This is the vessel of a stove kettle; everything else hangs on it. Heights are from the standing face, radii from the upright axis.

- Supports: gas or charcoal, with a 70 mm opening.
- Water: 1.4 litres, boiling below 106 mm.
- Spout (copper): passes through an upright 53 × 35 mm oval centred at 81 mm.
- Two copper lugs, one over the spout and one opposite: each sits on a shoulder that falls outward at 22.5°, on two 2.5 mm rivets 8 mm apart at radius 68.5, height 121.3. Each pulls up with 50 N.
- Lid: its skirt is 95.2 mm across and hangs 12 mm below a rim at 142 mm; it needs 0.8 mm of play.

Keep the width under 180 mm and the mass under 0.8 kg. Water contact must be food-safe. One side shows an engraved scene of flowers and a quail, with no time for hand engraving. We need 2,000 a year.

Flame below and solder at the side call for a skin without seams. I spin it from one disc of 1.0 mm phosphorus-deoxidised copper, which spreads heat and takes the torch without turning brittle. At 1.5 mm it would weigh about 1 kg, over the limit. Tin lines the inside.

The wall swells from a 91 mm standing face, well over the 70 mm opening, to 160 mm at 84 mm height. That puts 1.4 litres near 93 mm when hot. The 96 mm neck bore gives the skirt its play. Since the belly is wider than the neck, the mandrel must come apart to get out.

The scene is milled with a 1 mm ball, at most 0.25 mm deep, with the wall held true on an expanding core. Nominally 0.75 mm is left; spinning thins the steep wall, so first pieces need measuring there. Rows of level cuts texture neck and foot. The oval and four 2.6 mm rivet holes come last.

CAD program (CadQuery, mm):

```python
"""Body."""

from math import cos, pi, radians, sin, sqrt, tan
import cadquery as cq

BODY_T = 1
BELLY_R, BELLY_Z, WALL_ARC, WALL_TOP = 80, 84, 130, 118.5
STEP_R, STEP_Z, STEP_W, STEP_H = 64.5, 123, 3, 3
NECK_R, NECK_Z, RIM_Z = 49, 128.5, 142
RIM_BREAK = 0.25
BODY_FILLETS = [8, 9, 2, 3, 3]  # base, shoulder, under and over the step, neck
OUTLET_Z, OUTLET_H, OUTLET_W = 81, 53, 35
CUT_W, CUT_DEPTH, RIM_LINE_Z = 0.5, 0.25, 140.3
NECK_ROWS, NECK_CUTS = [131.5 + 1.2 * k for k in range(7)], 18  # evenly spaced
FOOT_ROWS, FOOT_CUTS = [8 + 2 * k for k in range(6)], 15  # evenly spaced
ROW_SHIFT = 0.4  # of a pitch, from row to row
GRAVER_D, GRAVE_START, GRAVE_DEPTH = 1, 0.08, 0.25
FLOWERS, PETALS = [(3.5, 99.5), (19, 72.5)], 14
PETAL = [((2.8, 0), (7, 0.2), (11.5, 0)), ((11.8, 0.55), (13.7, 1.3), (15, 2.7)), ((11.8, -0.55), (13.7, -1.3), (15, -2.7))]
HEART = [((1.6, -0.8), (1.9, 0), (1.6, 0.8))]
TUFT = [((-3, 0), (0.5, 0.2), (4, 0)), ((-2.5, 1.2), (0, 1.8), (2.5, 2)), ((-2.5, -1.2), (0, -1.6), (2.5, -2))]
TUFTS = [(-12.5, 110.5, 150), (19.5, 110.5, 30), (-17, 99, 170), (-12, 86, 205), (24.5, 96, 12), (-1, 79.5, 170), (-1, 69.5, 170),
         (3.5, 61, 190), (32, 87.5, 50), (38, 76, 45), (19, 54, 180), (30.5, 56.5, 50), (70, 64, 50), (69, 55, 50)]
LEAF = [((1, 0), (8, 0.3), (14, 0)), ((1, 1.3), (8, 4.2), (15.5, 0.7)), ((1, -1.3), (8, -3.7), (15.5, -0.7)),
        ((5, 1.4), (7.5, 1.9), (10.5, 2.8)), ((5, -0.9), (7.5, -1.3), (10.5, -2.3))]
LEAVES = [(34, 43.5, 178), (34, 37.5, 212), (38, 38, 268), (41, 40, 322), (41, 45, 358), (59, 35, 25), (15, 36, 160)]
EAR = [((0, 1.2), (2.5, 1.7), (5, 2.8)), ((0, -1.2), (2.5, -1.6), (5, -2.5))]
EARS = [(-9, 56.9, 161), (-13.5, 58.3, 162), (-18, 59.7, 163), (-22.5, 61, 164)]
GRASSES = [((-53, 97), (-42, 90.5), (-31, 85)), ((-30, 86), (-18, 78), (-6.5, 71.5)), ((-22, 71), (-7, 61), (8, 52)),
           ((-26, 62), (-8, 56.5), (12, 48.8)), ((-10, 46), (3, 47.5), (17, 46)), ((-37, 45), (-26, 42), (-16, 38)),
           ((9, 55), (13, 51), (18, 47.5)), ((58, 103), (47.5, 86), (42, 66)), ((78, 90), (64, 83), (54, 73)),
           ((100, 82), (88.5, 66), (79, 49)), ((-11, 35), (3, 27), (20, 22)), ((23.5, 56), (27, 51), (34, 46.5)),
           ((60, 72.3), (63, 73), (66.5, 73)), ((61.5, 44), (64.5, 48), (69, 50)), ((77, 46), (82, 47.3), (88, 47.5)),
           ((44.5, 27.5), (49.5, 26), (54, 23)), ((-14.5, 40), (-8.5, 42), (-2.5, 40.5)), ((26.5, 27), (26.9, 24.5), (26.8, 22))]
QUAIL = [((43, 57), (47, 66), (53.5, 71)), ((54.5, 71.3), (59.5, 70), (63, 66)), ((63.3, 65), (63.5, 56), (60, 47)),
         ((43, 54), (49, 61), (57, 63)), ((59, 62), (56.5, 54), (46, 51)), ((56.5, 68), (57.7, 68.2), (58.8, 67.5)),
         ((47, 54), (50, 57.5), (55, 60)), ((50, 53.5), (53, 55.3), (56, 57.5)),
         ((34.5, 63), (35.7, 56), (36, 49)), ((36.7, 64), (37.7, 57), (38, 50)), ((39, 65), (40, 58), (40, 51))]
THISTLE = [((71, 70), (68.5, 73.5), (68, 78)), ((72.5, 70), (71.3, 74), (71, 78.5)), ((74, 70), (74.5, 74), (74, 78.5)),
           ((75.5, 70), (77.3, 73.5), (77.5, 78)), ((74, 68.5), (75, 58), (75, 47))]
RIVET_HOLE = 2.6
RIVET_R = 68.5
RIVET_PITCH = 8


def wall_r(z, inset=0):
    return BELLY_R - WALL_ARC + sqrt((WALL_ARC - inset) ** 2 - (z - BELLY_Z) ** 2)


SHOULDER = cq.Vector(wall_r(WALL_TOP) - STEP_R, 0, WALL_TOP - STEP_Z).normalized()
FOOT = cq.Plane(
    origin=cq.Vector(STEP_R, 0, STEP_Z) + SHOULDER * ((RIVET_R - STEP_R) / SHOULDER.x),
    xDir=SHOULDER,
    normal=cq.Vector(-SHOULDER.z, 0, SHOULDER.x),
)


def body_line():
    """The outside of the body, from the middle of the base to the rim."""
    base, shoulder, *upper_fillets = BODY_FILLETS
    hub = cq.Vector(BELLY_R - WALL_ARC, BELLY_Z)  # centre of the wall's arc
    step = cq.Vector(STEP_R, STEP_Z)
    slope = cq.Vector(SHOULDER.x, SHOULDER.z)

    # the base's fillet touches the base and the wall
    base_centre = cq.Vector(wall_r(base, base), base)
    wall_start = hub + (base_centre - hub) * (WALL_ARC / (WALL_ARC - base))

    # the shoulder's fillet touches the wall and the slope up to the step
    arm = step + cq.Vector(slope.y, -slope.x) * shoulder - hub
    along = arm.dot(slope)
    reach = sqrt((WALL_ARC - shoulder) ** 2 - arm.dot(arm) + along**2) - along
    wall_end = hub + (arm + slope * reach) * (WALL_ARC / (WALL_ARC - shoulder))
    slope_start = step + slope * reach

    line = (
        cq.Workplane("YZ")
        .lineTo(base_centre.x, 0)
        .tangentArcPoint(wall_start, relative=False)
        .threePointArc((BELLY_R, BELLY_Z), wall_end)
        .tangentArcPoint(slope_start, relative=False)
    )
    corners = [
        slope_start,
        step,
        cq.Vector(STEP_R - STEP_W, STEP_Z + STEP_H),
        cq.Vector(NECK_R, NECK_Z),
        cq.Vector(NECK_R, RIM_Z),
    ]
    for before, corner, after, radius in zip(corners, corners[1:], corners[2:], upper_fillets):
        u = (corner - before).normalized()
        v = (after - corner).normalized()
        setback = radius * tan(u.getAngle(v) / 2)
        start, end = corner - u * setback, corner + v * setback
        line = line.lineTo(start.x, start.y).tangentArcPoint(end, relative=False)
    return line.lineTo(NECK_R, RIM_Z)


def level_cuts(rows, count, radius):
    """Each row of cuts is a polygon that grazes the wall: its height, sides, inner radius and turn."""
    return [(z, count, radius(z + CUT_W / 2) - CUT_DEPTH, 360 / count * (k * ROW_SHIFT % 1)) for k, z in enumerate(rows)]


NECK_TEXTURE = level_cuts(NECK_ROWS, NECK_CUTS, lambda z: NECK_R)
FOOT_TEXTURE = level_cuts(FOOT_ROWS, FOOT_CUTS, wall_r)


def turned(x, y, turn):
    a = radians(turn)
    return x * cos(a) - y * sin(a), x * sin(a) + y * cos(a)


def repeated(motif, places):
    """The strokes of a motif at each place: (way round, height, turn)."""
    strokes = []
    for s, z, turn in places:
        for stroke in motif:
            points = [turned(x, y, turn) for x, y in stroke]
            strokes.append([(s + x, z + y) for x, y in points])
    return strokes


def engraving_groups():
    petals, hearts = ([(s, z, 360 * k / count) for s, z in FLOWERS for k in range(count)] for count in (PETALS, 4))
    return {"chrysanthemums": repeated(PETAL, petals) + repeated(HEART, hearts), "leaves": repeated(TUFT, TUFTS) + repeated(LEAF, LEAVES),
            "grasses": GRASSES + repeated(EAR, EARS), "quail": QUAIL, "thistle": THISTLE}


def graver_path(stroke):
    """The way of the ball's centre. A stroke is deepest midway."""
    points = []
    for (s, z), depth in zip(stroke, (GRAVE_START, GRAVE_DEPTH, GRAVE_START)):
        lift = (GRAVER_D / 2 - depth) / WALL_ARC
        r = wall_r(z) + (wall_r(z) + WALL_ARC - BELLY_R) * lift
        angle = s / wall_r(z)
        points.append(cq.Vector(r * sin(angle), -r * cos(angle), z + (z - BELLY_Z) * lift))
    return cq.Edge.makeThreePointArc(*points)


def groove(stroke):
    path = graver_path(stroke)
    points = [path.positionAt(k / 4) for k in range(5)]
    spine = cq.Edge.makeSpline(points, tangents=[path.tangentAt(0), path.tangentAt(1)])
    start = cq.Plane(origin=points[0], xDir=points[0] - cq.Vector(0, 0, BELLY_Z), normal=path.tangentAt(0))
    return cq.Workplane(start).circle(GRAVER_D / 2).sweep(spine, clean=False).val()


body = (
    body_line()
    .lineTo(0, RIM_Z)
    .close()
    .revolve(360, (0, 0, 0), (0, 1, 0))
    .faces(">Z")
    .shell(-BODY_T)
    .faces(">Z")
    .edges()
    .chamfer(RIM_BREAK)
)

outlet = cq.Workplane("YZ").center(0, OUTLET_Z).ellipse(OUTLET_W / 2, OUTLET_H / 2).extrude(2 * BELLY_R)

rivets = (
    cq.Workplane(FOOT)
    .pushPoints([(0, RIVET_PITCH / 2), (0, -RIVET_PITCH / 2)])
    .circle(RIVET_HOLE / 2)
    .extrude(3, both=True)
)

rim_line = (
    cq.Workplane("XY", origin=(0, 0, RIM_LINE_Z - CUT_W / 2))
    .circle(BELLY_R)
    .circle(NECK_R - CUT_DEPTH)
    .extrude(CUT_W)
)

texture = [
    cq.Workplane("XY", origin=(0, 0, z - CUT_W / 2))
    .transformed(rotate=(0, 0, turn))
    .circle(BELLY_R)
    .polygon(sides, 2 * floor / cos(pi / sides))
    .extrude(CUT_W)
    .val()
    for z, sides, floor, turn in NECK_TEXTURE + FOOT_TEXTURE
]

grooves = [groove(stroke) for group in engraving_groups().values() for stroke in group]

cuts = (
    outlet.solids().vals()
    + rivets.solids().vals()
    + rivets.rotate((0, 0, 0), (0, 0, 1), 180).solids().vals()
    + rim_line.solids().vals()
    + texture
    + grooves
)
result = body.cut(cq.Workplane("XY").newObject(cuts), clean=False)
```
